On a bag conveyor, the end stop and the side guides are lipped steel channels that slide in and out to suit the bag. Each is held by flat bars, 50 x 5 mm, that come at it horizontally from behind, and this part joins a bar's end to the channel's open back. The channels are 106 or 100 mm high; their lips leave an opening of 74 or 68 mm. A strap inside the channel has two M8 threads, 28 mm above and below the middle, where the bar also meets this part. A bag hitting the end stop pushes with 500 N, shared by two bars. 800 a year.

The head clamps the lips against the strap, so the channel needs no holes and can be shifted along before the screws are tightened.

It is a 50 x 106 mm plate of 5 mm S235: as wide as the bar it is welded to, and as high as the taller channel, so that it bears on the full depth of both lips. Of a 250 N push, each lip passes on 125 N, about 42 mm from the bar. That bends the plate by 25 MPa. The screws bend it more, as they pull up to 9 mm inside the lips' edges: at the usual 25 N m for M8, about 16 kN each, the plate would yield. They must be tightened to only 5 N m, about 3.1 kN each, which bends it by 165 MPa at the holes, against a yield of 235. With friction of 0.1 on both faces of the lips, that still holds 1.2 kN along the channel. Two 9 mm holes, 56 mm apart, take M8 screws; they fall within the smaller opening and leave room beside the bar for washers and a spanner. The plate is laser-cut with 3 mm corners, and one size serves both channels.

The part in CadQuery (millimetres):

```python
"""Slider head."""

import cadquery as cq

STAY_W = 50
SLIDER_T = 5
SLIDER_BOLTS = 56
FENCE_H = 106
CLEAR = {4: 4.5, 5: 5.5, 6: 6.6, 8: 9, 10: 11, 12: 13.5, 16: 17.5, 20: 22}


result = (
    cq.Workplane("XY")
    .box(STAY_W, FENCE_H, SLIDER_T, centered=(True, True, False))
    .edges("|Z")
    .fillet(3)
    .faces(">Z")
    .workplane(origin=(0, 0, SLIDER_T))
    .rarray(1, SLIDER_BOLTS, 1, 2)
    .hole(CLEAR[8])
)
```
